Each arm of a folding cargo drone swings on one pin, held in a fork on the frame.

1. The fork's two arms are 8 mm thick, with outer faces 82 mm apart and 12 mm holes in line.
2. Between them the drone's arm turns on two plastic bushes of 12 mm bore, centred 28 mm either side of the fork's middle.
3. The rotor lifts up to 221 N, 675 mm out, which puts 149 N m across the pin. The load comes and goes with every flight.
4. The arm turns 120 degrees by hand. The pin itself must neither turn nor rattle in the fork.
5. A dealer must be able to take it out with spanners.
6. Rain and fertiliser reach it.

We need 4,000 a year.

Bending and fertiliser decide the steel. The fork takes 149 N m as 2.0 kN at each of its arms, 9 mm from the bush's middle, so the pin sees 18 N m. On 11.96 mm that is 108 MPa. 42CrMo4 would leave a wide margin against fatigue, and zinc plating would keep off the rain. But fertiliser soon eats zinc away, and the pin would then rust in its bushes. So the pin is of 17-4PH stainless, aged at 550 °C, which bears 108 MPa with a wide margin too and needs no plating. Its thread gets anti-seize paste, so that the nut still comes off. A zinc-coated washer under the nut would rust away and loosen the pin, so we ask the washer's buyer for a stainless one here, M8, 16 mm across and 1.6 mm thick.

The pin is turned with a 19 mm head, 4 mm high, and an M8 thread at the other end. Two flats, 16 mm across, are milled on the head for a spanner.

The shank is 81.9 mm long, 0.1 mm less than the fork. The nut springs the fork in by that 0.1 mm until its washer seats on the shoulder. This makes the pin fast in the fork, yet the nut can't squeeze the fork any further onto the turning arm.

A 2 mm undercut gives the threading tool its run-out. It lies outside the fork, so the bending never reaches it.

The model, in build123d:

```python
"""Hinge pin of 17-4PH stainless, head up. z = 0 is the underside of its head, 41 mm above the fork's middle.

Its thread is fitted with anti-seize paste.
"""

from functools import cache
from build123d import *

FORK_H = 82
PIN_D, PIN_PLAY, PIN_HEAD, PIN_HEAD_H, PIN_FLATS, PIN_THREAD = 12, 0.04, 19, 4, 16, 14
PIN_GRIP = FORK_H - 0.1  # the nut springs the fork in until it seats on the shoulder, so that the pin is fast in it


def turned(profile):
    """A body of revolution about z from (radius, z) corners."""
    with BuildPart() as body:
        with BuildSketch(Plane.XZ):
            Polygon(*profile, align=None)
        revolve(axis=Axis.Z)
    return body.part


def hinge_pin_profile():
    r, head, end = (PIN_D - PIN_PLAY) / 2, PIN_HEAD / 2, -PIN_GRIP - PIN_THREAD
    return [(0, end), (3, end), (4, end + 1), (4, -PIN_GRIP - 2), (3.1, -PIN_GRIP - 2), (3.1, -PIN_GRIP), (r - 0.3, -PIN_GRIP), (r, 1 - PIN_GRIP), (r, 0), (head, 0), (head, PIN_HEAD_H - 0.5), (head - 0.5, PIN_HEAD_H), (0, PIN_HEAD_H)]


@cache
def make_hinge_pin():
    with BuildPart() as pin:
        add(turned(hinge_pin_profile()))
        Box(2 * PIN_HEAD, PIN_FLATS, 3 * FORK_H, mode=Mode.INTERSECT)  # spanner flats
    return pin.part


result = make_hinge_pin()
```
